Design the lengthwise tie of a rolling overhead carriage. It stands between two corner blocks whose facing sides are 770 mm apart, and it holds the carriage's two ends parallel; other beams carry the payload. Each block face is 64 mm wide and 95 mm high. Two M8 screws come through it, 32 and 72 mm below its top edge and 12 mm inboard of its middle, and stand 20 mm out of the face. When the carriage runs into its end buffers, a mean force of about 1.2 kN can pass along each side. The place is indoors and sometimes damp. 120 are needed a year.

A tie with two screws in each end suits an extruded profile with two cores: saw it to 770 mm, tap the cores, and no brackets are needed. I take a 40 x 60 mm section in 6063-T6 with its cores 40 mm apart, to match the blocks' screws. Placed on the screw line, the 40 mm width ends flush with the blocks' inboard faces.

The section holds roughly 1,300 mm² of metal, so 1.2 kN is under 1 MPa. The screws' spacing sets the size, not strength. The M8 threads are 23 mm deep for 20 mm of screw. Each side has a T-slot, which leaves room to clip or bolt something on later, and hollow pockets take out weight beside the cores.

The model, in CadQuery:

```python
"""Side beam."""

import cadquery as cq

SLOT_W, SLOT_LIP, SLOT_ROOM, SLOT_DEPTH = 8.2, 4.5, 17, 12.5  # size 8 T-slot
CAR_HALF = 420
CORNER = (64, 70, 95)
BEAM_W = 40
SIDE_BEAM_H = 60
BEAM_CORE_V = 20
SIDE_BEAM_L = 2 * CAR_HALF - CORNER[1]
BOTH = (-1, 1)


def pair(half):
    return (-half, half)


def mirrored(half):
    return half + [(-x, y) for x, y in reversed(half)]


T_SLOT = mirrored([(4.5, -SLOT_DEPTH), (SLOT_ROOM / 2, -8), (SLOT_ROOM / 2, -SLOT_LIP), (SLOT_W / 2, -SLOT_LIP), (SLOT_W / 2, 0)])


def beam_end(side):
    return cq.Workplane("XZ", origin=(0, side * SIDE_BEAM_L / 2, 0))


def rounded_bars(w, h, r, places=((0, 0),)):
    """Full-length bars with rounded long edges."""
    return beam_end(1).pushPoints(places).rect(w, h).extrude(SIDE_BEAM_L).edges("|Y").fillet(r)


def side_beam():
    """40 x 60 profile: a T-slot in each side, a groove along each edge."""
    beam = rounded_bars(BEAM_W, SIDE_BEAM_H, 3)
    for side in BOTH:
        slot = [(side * (BEAM_W / 2 + y), x) for x, y in T_SLOT]
        beam = beam.cut(beam_end(1).polyline(slot).close().extrude(SIDE_BEAM_L))
    cores = [(0, v) for v in pair(BEAM_CORE_V)]
    beam = (
        beam.cut(rounded_bars(8, 22, 2))
        .cut(rounded_bars(SLOT_W, 5, 1, [(0, v) for v in pair(SIDE_BEAM_H / 2)]))
        .cut(beam_end(1).pushPoints(cores).circle(3.4).extrude(SIDE_BEAM_L))
        .cut(rounded_bars(9, 14, 2, [(u, v) for u in pair(12) for v in pair(BEAM_CORE_V)]))
    )
    for side in BOTH:
        beam = beam.cut(beam_end(side).pushPoints(cores).circle(8 / 2).extrude(side * 23))
    return beam


result = side_beam()
```
